The part is a screw that a knob turns to set a mower's cutting height. Measure Z from the underside of the box lid it passes through, up positive, in millimetres.

The lid's bore is 36.3, flared to 38.5 at the underside over 3 mm to lead the O-ring in, and its top face is at Z 13. The knob rests on that face and has a 16.2 square hole and a 3.9 x 13 thread-forming screw down its middle. An O-ring, 32 x 2.5, must seal the stem in the bore.

Below, a nut of nylon with 30% glass travels 20 either way from Z -30. It has a 36.5 bore and is 13 high. Its four lugs are a quarter turn apart, each 40 degrees long, right-hand, 45 lead, reaching in to radius 16.3. The motor under it rises to Z -58.

The load is 20 N; the full range takes 320 degrees. The set height must hold on its own against the unit's 10 N. 15,000 a year.

Four starts of 45 mm lead give 40 mm of travel in less than a turn, but at a mean diameter of 34 mm the lead angle is about 23 degrees. The weight can drive that backwards. The O-ring therefore does two jobs: in its groove it is squeezed by about 18%, which seals the stem and adds the friction that holds the setting. That friction needs a test.

Acetal slides well on the nylon nut. The nut's glass fibres wear it, but 20 N on the 40 mm² of two lugs is only 0.5 N/mm², and the knob is seldom turned. Two slides in the mould form the thread, and 45 degree flanks with flats 29.2 mm apart let them pull away without tearing it. The inside is hollow, leaving 2 to 3 mm under the thread's grooves and flats and 1.7 mm under the O-ring's groove, so that it doesn't sink as it cools.

A 42 mm collar sits 0.3 mm under the lid and takes upward thrust; the knob on the top face takes the weight. The collar is only 2.3 mm thick at most, so the nut passes under it at full height. A 16 mm square takes the drive from the knob.

The part in build123d (millimetres):

```python
"""Height screw. Z runs up from the ground here: the lid's underside, Z 0 in the brief, is at LID_Z - WALL = 190."""

import math
from build123d import *

WALL = 3
PILOT = 3.1
LID_Z = 193
NUT_Z = 160
KNOB_Z = 203
STEM_D = 36
STEM_Z = 135
LEAD = 45
STARTS = 4
THREAD_DEPTH = 2
THREAD_ROOT = 3
THREAD_FLAT = 14.6
RELIEF_Z = 183.5
KNOB_SQUARE = 16
ORING_Z = 197


def tan(degrees):
    return math.tan(math.radians(degrees))


def cone(x, y, root, tip, d, draft=0.6):
    """A boss, or the pin that forms a hole: d across at its tip, and wider toward its root."""
    return Solid.make_cone(d / 2 + abs(tip - root) * tan(draft), d / 2, abs(tip - root), Plane((x, y, root), z_dir=(0, 0, tip - root)))


def ring(corners, z=0, inset=0, radius=0):
    """A polygon (anticlockwise) with round corners, moved inward by inset."""
    points, arcs = [Vector(x, y, z) for x, y in corners], []
    for a, b, c in zip(points[-1:] + points, points, points[1:] + points[:1]):
        u, v = (b - a).normalized(), (c - b).normalized()
        left, next_left, turn = Vector(-u.Y, u.X), Vector(-v.Y, v.X), math.copysign(1, u.cross(v).Z)
        mitre = (left + next_left) / (1 + u.dot(v))
        r = turn * radius - inset if radius else 0
        centre = b + mitre * (inset + r)
        arcs.append((centre - left * r, centre - mitre.normalized() * r, centre - next_left * r))
    edges = []
    for arc, following in zip(arcs, arcs[1:] + arcs[:1]):
        edges += [Edge.make_three_point_arc(*arc)] if radius else []
        edges.append(Edge.make_line(arc[2], following[0]))
    return Wire(edges)


def prism(corners, root, tip, draft=0.6, inset=0, radius=0):
    """A polygon raised from root to tip, narrowing by the draft."""
    return Solid.make_loft([ring(corners, root, inset, radius), ring(corners, tip, inset + abs(tip - root) * tan(draft), radius)], True)


def rect(x0, x1, y0, y1=None):
    y0, y1 = (-y0, y0) if y1 is None else (y0, y1)
    return [(x0, y0), (x1, y0), (x1, y1), (x0, y1)]


def thread(inner, play, z, turns):
    """The screw's groove from radius inner outward, thinner by play, swept up a right-hand helix from +X at height z."""
    outer = STEM_D / 2 + 0.5
    half = lambda r: (THREAD_ROOT - play) / 2 + r - (STEM_D / 2 - THREAD_DEPTH)
    section = Face(Wire.make_polygon([(inner, 0, z - half(inner)), (outer, 0, z - half(outer)), (outer, 0, z + half(outer)), (inner, 0, z + half(inner))]))
    return Solid.sweep(section, Wire([Edge.make_helix(LEAD, LEAD * turns, STEM_D / 2, (0, 0, z))]), is_frenet=True)


def knob_square():
    """The square by which the knob drives the screw."""
    return rect(-KNOB_SQUARE / 2, KNOB_SQUARE / 2, KNOB_SQUARE / 2)


r, collar = STEM_D / 2, LID_Z - WALL - 0.3
relief, top = r - THREAD_DEPTH - 0.4, collar - 2.3
with BuildPart() as screw:
    with BuildSketch(Plane.XZ):
        Polygon((0, STEM_Z), (r - 0.8, STEM_Z), (r, STEM_Z + 0.8), (r, RELIEF_Z - 1), (relief, RELIEF_Z), (relief, collar - 1), (0, collar - 1), align=None)
    revolve()
    add([Rot(0, 0, turn) * thread(r - THREAD_DEPTH, 0, NUT_Z + k * LEAD / STARTS, 0.5) for turn in (0, 180) for k in range(-4, 3)], mode=Mode.SUBTRACT)
    add(prism([(-THREAD_FLAT, 0), (0.3 - THREAD_FLAT, -20), (THREAD_FLAT - 0.3, -20), (THREAD_FLAT, 0), (THREAD_FLAT - 0.3, 20), (0.3 - THREAD_FLAT, 20)], STEM_Z - 1, collar, 0), mode=Mode.INTERSECT)  # flats where the slides part, so that the thread draws
    with BuildSketch(Plane.XZ):
        Polygon((0, collar - 2.3), (r + 3, collar - 2.1), (r + 3, collar - 0.1), (r, collar), (r, ORING_Z - 1.7), (r - 1.9, ORING_Z - 1.7), (r - 1.9, ORING_Z + 1.7), (r, ORING_Z + 1.7), (r, KNOB_Z - 1), (r - 1, KNOB_Z), (0, KNOB_Z), align=None)
    revolve()
    add(cone(0, 0, KNOB_Z + 1, collar, STEM_D - 7.4), mode=Mode.SUBTRACT)
    add(prism(knob_square(), collar - 1, KNOB_Z + 2.9, inset=(collar - 1 - KNOB_Z) * tan(0.6)))
    hollow = cone(0, 0, STEM_Z - 1, top, 2 * relief - 4.8, 0.55) & prism(rect(2 - THREAD_FLAT, THREAD_FLAT - 2, 20), STEM_Z - 1, top, 0.55)
    hollow = hollow + prism(knob_square(), top - 1, KNOB_Z + 0.5, 0.6, 2) - cone(0, 0, KNOB_Z + 1, KNOB_Z - 11, 7.2, 1.4)
    add([hollow, cone(0, 0, KNOB_Z + 4, KNOB_Z - 8.5, PILOT - 0.1)], mode=Mode.SUBTRACT)

result = screw.part
```
